Design the running rail for a robot's carriage; 600 are needed a year. It lies on a beam of two butting sections, each 2,010.6 mm long, and must give an unbroken track over both. Measured from the track's centre line, the beam has a shoulder at 230 mm, a flat seat from there to 280, and M12 threads at 255, spaced 125.66 apart with the first 62.83 from the beam's end. Rollers of 80 mm diameter run above and below the rail between 297 and 326, with 40.06 mm between their treads. Others press on the edge at 230. A roller loads the rail with up to 16 kN downward or 10 kN upward. Grinding dust is about.

The rollers run outside the seat, so the rail is a ledge. I make it 100 wide, from the shoulder at 230 to 330, which covers the treads with 4 mm to spare. The height is 40, leaving 0.06 mm between the rollers.

A downward load acts 31.5 mm outside the seat's edge. Even if only 100 mm of length carries it, the stress is 16,000 × 31.5 / (100 × 40² / 6) = 19 MPa. Upward load is worse for the screws: 10 × 81.5 / 25 = 33 kN if a single M12 took it all, still below its usual preload of some 40.

One bar of 4,021 mm bridges the joint, so no roller crosses a gap. The 32 plain holes of 13.5 lie 25 mm inward of the middle, and the bolt heads on top stay clear of the rollers.

C45 flat bar is sawn and drilled, then induction hardened against rolling wear and dust. Grinding all four sides comes last, because hardening bends the bar. Oil protects it.

The part in CadQuery (millimetres):

```python
"""Rail. Its underside lies on z = 0 and its middle on y = 0, which is 280 from the track's centre line; -y points to that line."""

import math
import cadquery as cq

CLEAR = {3: 3.4, 4: 4.5, 5: 5.5, 6: 6.6, 8: 9, 10: 11, 12: 13.5, 16: 17.5, 20: 22}

RACK_MODULE = 4
RACK_PITCH = math.pi * RACK_MODULE
SCREW_PITCH = 10 * RACK_PITCH
SECTION = 16 * SCREW_PITCH
RAIL_LENGTH = 2 * SECTION
RAIL_WIDTH = 100
RAIL_HEIGHT = 40
RAIL_INSIDE = 230
RAIL_SCREWS_Y = 255


def screw_row(length, y):
    return [((k + 0.5) * SCREW_PITCH - length / 2, y) for k in range(round(length / SCREW_PITCH))]


RAIL_Y = RAIL_INSIDE + RAIL_WIDTH / 2

rail = (
    cq.Workplane("XY")
    .box(RAIL_LENGTH, RAIL_WIDTH, RAIL_HEIGHT, centered=(True, True, False))
    .faces(">Z")
    .workplane(origin=(0, 0, RAIL_HEIGHT))
    .pushPoints(screw_row(RAIL_LENGTH, RAIL_SCREWS_Y - RAIL_Y))
    .hole(CLEAR[12])
)

result = rail
```
